This is the work table of a floor drill press. It is held at its rear on a bracket and tilts sideways about a horizontal axis.

Datum: the point where the tilt axis meets the bracket's flat, round flange (116 mm diameter).
- A 28 mm spigot stands 4 mm out of the flange. An M16 bolt on the axis clamps the table.
- A removable 8 mm pin, 30 mm to the left (seen from the front) and 20 mm below the axis, sets the table level.
- A tilt scale wraps the flange at 58.8 mm radius. It starts 1 mm behind the flange's face. A flat pointer, screwed to the table, must end just in front of it, at the same height.
- The drill's axis is 179 mm in front of the flange. Drills must be able to run through.
- Clamping face at least 250 x 250 mm, for M12 clamps in 14 mm T-slots (DIN 650).
- Load: 2,000 N down, 214 mm in front of the flange, plus 600 N of work.
- Cutting fluid must be caught and drained.
- 1,500 a year.

Face, trough, T-slots and flange in one stiff piece call for a sand casting in grey iron, milled only where work, clamps, bracket, bolt or pin touch it.

The face is 290 x 284 mm and lies 59 mm above the tilt axis, so a pointer screwed on at that level lines up with the scale's surface. Two T-slots, 53 mm either side of the middle, open into the trough at the front, where the clamps' nuts go in. A 35 mm hole lets the drill through. The trough lies 17 mm below the rim and has an 8 mm drain.

Underneath, three pockets leave a 9 mm top and solid bars round the slots. Two ribs run beneath those bars back to the flange. The drill's push, with the work's weight taken at the same place, bends the joint with 2,600 x 214 = 556 Nm. The flange reaches 57 mm below the bolt, which keeps the bolt's share of that to about 9.8 kN. The flange is 14 mm thick, with a recess for the spigot and a reamed hole for the pin.

The model, in CadQuery:

```python
"""Table."""

from math import radians, tan
import cadquery as cq

PITCH = 0.5  # ISO metric coarse, M3
DRAFT = 1.5
STOCK = 3
LEAD_IN = 1

SLOT_W, SLOT_DEEP, TEE_W, TEE_H = 14, 23, 24, 9  # T-slot 14 after DIN 650, for M12 clamps
TILT_D = 116
TILT_X = -86
SPIGOT_D, SPIGOT_L, ZERO_D, ZERO_AT, ZERO_SEAT = 28, 4, 8, (30, -20), (40, -11)  # the table turns on the spigot, and the zero pin sets it level
POINTER = 11
TABLE_X, TABLE_W, TABLE_BOTTOM, TABLE_RIM, TROUGH = (-358, -8), 332, 27, 52, 35
TABLE_FACE, TABLE_FACE_W, TABLE_TOP = (-324, -34), 284, 59
TABLE_SLOT_Y, TABLE_SLOT_END, TABLE_HOLE_D, TABLE_FLANGE, BOLT_SEAT_W = 53, -53, 35, 14, 40
TABLE_POCKETS = [(-103, 60), (0, 66), (103, 60)]  # y, width
TABLE_DRAIN_AT, TABLE_DRAIN_D = (-24, -135, TROUGH), 8
TABLE_POINTER_AT, TABLE_POINTER_D, TABLE_POINTER_DEEP = (-POINTER / 2 - 1.5, 0, TABLE_TOP), 3, 7
SPINDLE_X = -265


def middle(span):
    return (span[0] + span[1]) / 2


def drafted(x, width, z, height, draft=DRAFT, corner=4, y=0):
    """A block on the rectangle at z that narrows by draft as it rises or, with a negative height, falls."""
    face = cq.Face.makePlane(width, x[1] - x[0])
    start = face.fillet2D(corner, face.Vertices()).outerWire()
    end = start.offset2D(-abs(height) * tan(radians(draft)), "intersection")[0]
    block = cq.Solid.makeLoft([start, end.moved(cq.Location((0, 0, height)))])
    return cq.Workplane(block.moved(cq.Location((middle(x), y, z))))


def prism(points, half):
    """A polygon drawn out to both sides of the XZ plane."""
    return cq.Workplane("XZ").polyline(points).close().extrude(half, both=True)


def tee_slot(x0, x1, y, top):
    floor = cq.Workplane("XY", origin=((x0 + x1) / 2, y, top - SLOT_DEEP))
    slot = floor.slot2D(x1 - x0 + SLOT_W, SLOT_W).extrude(SLOT_DEEP + 1)
    tee = floor.slot2D(x1 - x0 + TEE_W, TEE_W).extrude(TEE_H, combine=False)
    return slot.union(tee)


def table_outside():
    r = TILT_D / 2
    flange = (
        cq.Workplane("YZ", origin=(-20, 0, 0))
        .polyline([(r, 0), (r + 0.7, TABLE_BOTTOM), (r - 0.2, TABLE_TOP + STOCK),
                   (0.2 - r, TABLE_TOP + STOCK), (-r - 0.7, TABLE_BOTTOM), (-r, 0)])
        .threePointArc((0, 1.4 - r), (r, 0))
        .close()
        .extrude(30)
        .intersect(prism([(STOCK / 2, -r), (STOCK, TABLE_BOTTOM), (STOCK - 1, TABLE_TOP + STOCK), (-12, TABLE_TOP + STOCK),
                          (-13, TABLE_BOTTOM), (-TABLE_FLANGE - STOCK, TABLE_BOTTOM), (-TABLE_FLANGE - STOCK / 2, -r)], r + 1))
    )
    face = drafted(TABLE_FACE, TABLE_FACE_W, TABLE_TOP, -28, -2, 2)
    trough = (
        drafted((TABLE_X[0] + 6, TABLE_X[1] - 6), TABLE_W - 12, TROUGH, 20, -3, 4)
        .cut(face)
        .edges("<Z")
        .fillet(3)
    )
    table = (
        drafted(TABLE_X, TABLE_W, TABLE_BOTTOM, TABLE_RIM - TABLE_BOTTOM)
        .union(face)
        .cut(trough)
        .union(flange)
    )
    rib_side = prism([(-300, TABLE_BOTTOM), (-15, -8), (-5, -8), (-5, TABLE_BOTTOM)], r)
    for y in (-50, 50):
        table = table.union(drafted((-300, -5), 10, TABLE_BOTTOM, -36, 2, 1, y).intersect(rib_side))
    return table


# the casting, machined on the flange and the top
table = table_outside().intersect(
    cq.Workplane("XY").box(400, 400, 200, centered=(False, True, False)).translate((-400, 0, TABLE_TOP - 200))
)

for y, w in TABLE_POCKETS:
    pocket = drafted((TABLE_FACE[0] + 8, TABLE_FACE[1] - 8), w, TABLE_BOTTOM, TABLE_TOP - 9 - TABLE_BOTTOM, 3, 8, y)
    table = table.cut(pocket.edges(">Z").fillet(3))
for y in (-TABLE_SLOT_Y, TABLE_SLOT_Y):
    table = table.cut(tee_slot(TABLE_FACE[0] - 14, TABLE_SLOT_END, y, TABLE_TOP))

spindle_hole = (
    cq.Workplane("XY", origin=(SPINDLE_X - TILT_X, 0, TABLE_TOP))
    .circle(TABLE_HOLE_D / 2)
    .extrude(15, both=True)
)

# seat of the pivot bolt
bolt_seat = (
    cq.Workplane("XY", origin=(-TABLE_FLANGE - 10, 0, 17))
    .slot2D(BOLT_SEAT_W - 8 + 20, 20, 90)
    .extrude(-80)
)

# seat of the zero pin
zero_seat = (
    cq.Workplane("XY", origin=(-TABLE_FLANGE - 10, ZERO_SEAT[0] / 2, ZERO_SEAT[1]))
    .slot2D(ZERO_SEAT[0] + 20, 20, 90)
    .extrude(-60)
)

# bore for the spigot, with a chamfered mouth
spigot_bore = (
    cq.Workplane("XY")
    .polyline([(0, 0), (0, SPIGOT_D / 2 + LEAD_IN), (-LEAD_IN, SPIGOT_D / 2),
               (-SPIGOT_L - 0.5, SPIGOT_D / 2), (-SPIGOT_L - 0.5, 0)])
    .close()
    .revolve(360, (0, 0, 0), (1, 0, 0))
)

bolt_hole = cq.Workplane("YZ").circle(16.5 / 2).extrude(-TABLE_FLANGE - 1)
zero_hole = cq.Workplane("YZ").center(*ZERO_AT).circle(ZERO_D / 2).extrude(-TABLE_FLANGE - 2)
drain = cq.Workplane("XY", origin=TABLE_DRAIN_AT).circle(TABLE_DRAIN_D / 2).extrude(-9)

# tapped hole of the pointer, with its pilot drill's tip
pilot_d = TABLE_POINTER_D - PITCH
pilot_deep = TABLE_POINTER_DEEP + 1.6 * PITCH
pointer_hole = (
    cq.Workplane("XZ", origin=TABLE_POINTER_AT)
    .polyline([(0, 1), (TABLE_POINTER_D / 2, 1), (TABLE_POINTER_D / 2, -TABLE_POINTER_DEEP),
               (pilot_d / 2, -TABLE_POINTER_DEEP), (pilot_d / 2, -pilot_deep), (0, -pilot_deep - 0.3 * pilot_d)])
    .close()
    .revolve(360, (0, 0, 0), (0, 1, 0))
)

for tool in (spindle_hole, bolt_seat, zero_seat, spigot_bore, bolt_hole, zero_hole, drain, pointer_hole):
    table = table.cut(tool)

result = table
```
